- Covers half of the space above a mould, so that nobody can reach in over a sliding safety gate. It travels with the gate.
- Datum: the machine's centreline, at the underside of the gate's top flange.
- Gate: 1,070 mm long. Its top flange runs inwards from 535 to 425 mm off the centreline, and the part is welded beneath it. The gate's end flanges reach in to 510 mm.
- The other gate has the same roof on its side of the centreline; the two must pass without touching.
- Two support ribs, 10 mm thick and 994 mm apart, reach from the gate to 8 mm off the centreline and carry the part from below.
- Fixed crossbars lie 31 mm below the datum. Fixed posts and tracks, 444 to 504 mm off the centreline, end 21 mm below it. The part slides over them all.
- Oil mist. 3,000 a year.

The roof is a cover, not a floor, so it should be light: 2 mm DC01 weighs about 9 kg. With no press tools it is laser cut and folded.

The sheet is as long as the gate, 1,070 mm, and starts 3 mm off the centreline, which leaves a 6 mm gap between the two roofs. It ends 0.3 mm short of the gate's end flanges and so lies under the top flange for about 85 mm, a wide lap for welding.

A flat sheet of this size would flap, so the free inner edge and both ends are folded down 18 mm. The edge under the gate's flange stays flat, because the gate stiffens it. The folds clear the posts and tracks by 3 mm and stop short of the ribs' ends. Corner reliefs let the folds meet without tearing.

The model, in build123d:

```python
"""Gate roof."""

from types import SimpleNamespace as Sizes
from build123d import *

SHEET = 2  # all guards and panels; bent with the same inside radius
CORNER_GAP = 0.3  # between the flanges of a tray
GATE = Sizes(x=(-70, 1000), z=(745, 1633), y=535, lip=25, hood=110, travel=850, rollers=(40, 900), carrier=(-44, 940), bar=(50, 12), stop=(40, 30, 25))
GATE_ROOF = Sizes(gap=6, lip=18)  # each gate carries half of it
ADD, CUT = Mode.ADD, Mode.SUBTRACT


def mid(width, at=0):
    return at - width / 2, at + width / 2


def extent(span):
    return span[-1] - span[0]


def frame(u, v):
    return [(u[0], v[0]), (u[1], v[0]), (u[1], v[1]), (u[0], v[1])]


def outline(points, radius=0):
    """A closed sketch; a third number on a point is that corner's radius."""
    with BuildSketch() as sketch:
        Polygon(*[p[:2] for p in points], align=None)
        for p in points:
            if r := p[2] if len(p) > 2 else radius:
                fillet(sketch.vertices().sort_by_distance((*p[:2], 0))[0], r)
    return sketch.sketch


def pad(sketch, span, along="z", mode=ADD):
    """Extrudes a sketch between two heights along an axis. Its coordinates are (y, z), (x, z) or (x, y)."""
    low, high = sorted(span)
    plane = {"x": Plane.YZ.offset(low), "y": Plane.XZ.offset(-high), "z": Plane.XY.offset(low)}[along]
    extrude(plane.location * sketch, high - low, dir=plane.z_dir, mode=mode)


def prism(points, span, along="z", radius=0, mode=ADD):
    pad(outline(points, radius), span, along, mode)


def tray(points, flanges, t=SHEET):
    """A panel with its outer face on z = 0 and a flange bent toward -z on each edge that has a height. Points run anticlockwise.
    Where two flanges meet, the bends end in a relief and the flanges close the corner."""
    line = [Vector(*p) for p in points]
    ways = [(b - a).normalized() for a, b in zip(line, line[1:] + line[:1])]
    setback = [2 * t if h else 0 for h in flanges]
    flat = [p + (ways[k] * setback[k - 1] - ways[k - 1] * setback[k]) / ways[k - 1].cross(ways[k]).Z for k, p in enumerate(line)]
    relief = [t / 2 * bool(h and flanges[k - 1]) for k, h in enumerate(flanges)]
    wing = [t - CORNER_GAP if r and abs(ways[k].dot(ways[k - 1])) < 0.01 else -r for k, r in enumerate(relief)]
    prism([(p.X, p.Y) for p in flat], (-t, 0))
    for k, (a, way, h) in enumerate(zip(flat, ways, flanges)):
        if h:
            n = (k + 1) % len(flat)
            length, plane = (flat[n] - a).length, Plane(a, (way.Y, -way.X, 0), way)
            with BuildSketch() as bend:
                with Locations((0, 2 * t)):
                    Circle(2 * t)
                    Circle(t, mode=CUT)
                Rectangle(2 * t, 2 * t, align=Align.MIN, mode=Mode.INTERSECT)
            extrude(plane.offset(relief[k]).location * bend.sketch, length - relief[k] - relief[n], dir=way)
            extrude(plane.offset(-wing[k]).location * outline(frame((t, 2 * t), (2 * t, h))), length + wing[k] + wing[n], dir=way)


with BuildPart() as roof:
    tray(frame(mid(extent(GATE.x)), (GATE_ROOF.gap / 2, GATE.y - GATE.lip - CORNER_GAP)), [GATE_ROOF.lip, GATE_ROOF.lip, 0, GATE_ROOF.lip])

result = roof.part
```
